Inside the base of a robot arm, a motor pulley turns at up to 6,500 rpm right beside a bundle of cables. A guard must keep the two apart.

Datum: the motor's axis, and its mounting face as height 0. The shaft points along the height; x points to the driven gear.

- Pulley: 51 mm across, from 6.8 to 19.3 high, with a 30 mm hub to 27.3. The shaft ends at 30.
- The belt leaves toward +x.
- Two posts with M3 threads end at height 35, at x = 32, y = ±15. They move with the motor when the belt is tensioned.
- The plate that carries the motor reaches height 5.
- The base's closing plate lies at 43.5.
- Cables pass on the sides and behind, and may lean on the guard.
- It comes off to reach the pulley. 600 a year.

It only has to hold cables away, so 1 mm steel sheet is enough, laser cut, deburred, bent and zinc plated. I make a tray with a floor and three walls, open toward the gear where the belt leaves.

The floor lies on the posts at height 35, 5 mm past the end of the shaft. The side walls stand 30 mm from the axis inside, which leaves 4.5 mm beside the pulley, and the rear wall leaves 3.5. They come down to height 8, 3 mm short of the motor plate. Since the posts move with the motor, these gaps stay the same when the belt is tensioned.

The two rear corners are cut back 4 mm, so that the three bends don't run into each other and no corner needs welding. The laser leaves all edges square, and cables that lean on the rear corners or the open end would chafe there. So I have every edge deburred and rounded by about 0.3 mm on both faces, while the sheet is still flat. The program leaves these small rounds out of the solid and asks for them in a note. Two 3.4 mm holes take the screws. Their heads end at 39, clear of the closing plate.

CAD program (CadQuery, mm):

```python
"""Belt guard. A tray round the motor's pulley. The origin lies on the motor's axis, in its mounting face; z runs along the shaft, x toward the driven gear."""

import cadquery as cq

CLEARANCE = {3: 3.4, 4: 4.5, 5: 5.5, 6: 6.6}
GUARD_X, GUARD_HALF, GUARD_HIGH, GUARD_T, GUARD_POST, GUARD_SPOTS = (-30, 36.5), 31, 28, 1, 30, [(32, 15), (32, -15)]
LARGE_PLATE = dict(t=5)


def block(x0, x1, y0, y1, z0, z1):
    return cq.Workplane("XY", origin=(x0, y0, z0)).box(x1 - x0, y1 - y0, z1 - z0, centered=False)


GUARD_Z = LARGE_PLATE["t"] + GUARD_POST
GUARD_RELIEF = 4 * GUARD_T  # the walls end so far from the corners

# Cables lean on it: deburr every edge and round it by about 0.3 on both faces, in the flat blank; not modelled
(rear, end), half, t = GUARD_X, GUARD_HALF, GUARD_T
top = GUARD_Z + t

outside = block(rear, end, -half, half, top - GUARD_HIGH, top).faces(">Z").edges("not >X").fillet(2 * t)
inside = (
    block(rear + t, end + t, t - half, half - t, top - GUARD_HIGH - t, GUARD_Z)
    .faces(">Z").edges("not >X").fillet(t)
)
reliefs = (
    cq.Workplane("XY")
    .pushPoints([(rear, half), (rear, -half)])
    .box(2 * GUARD_RELIEF, 2 * GUARD_RELIEF, 4 * GUARD_Z)
)

guard = (
    outside.cut(inside).cut(reliefs)
    .copyWorkplane(cq.Workplane("XY", origin=(0, 0, top)))
    .pushPoints(GUARD_SPOTS)
    .hole(CLEARANCE[3])
)

result = guard
```
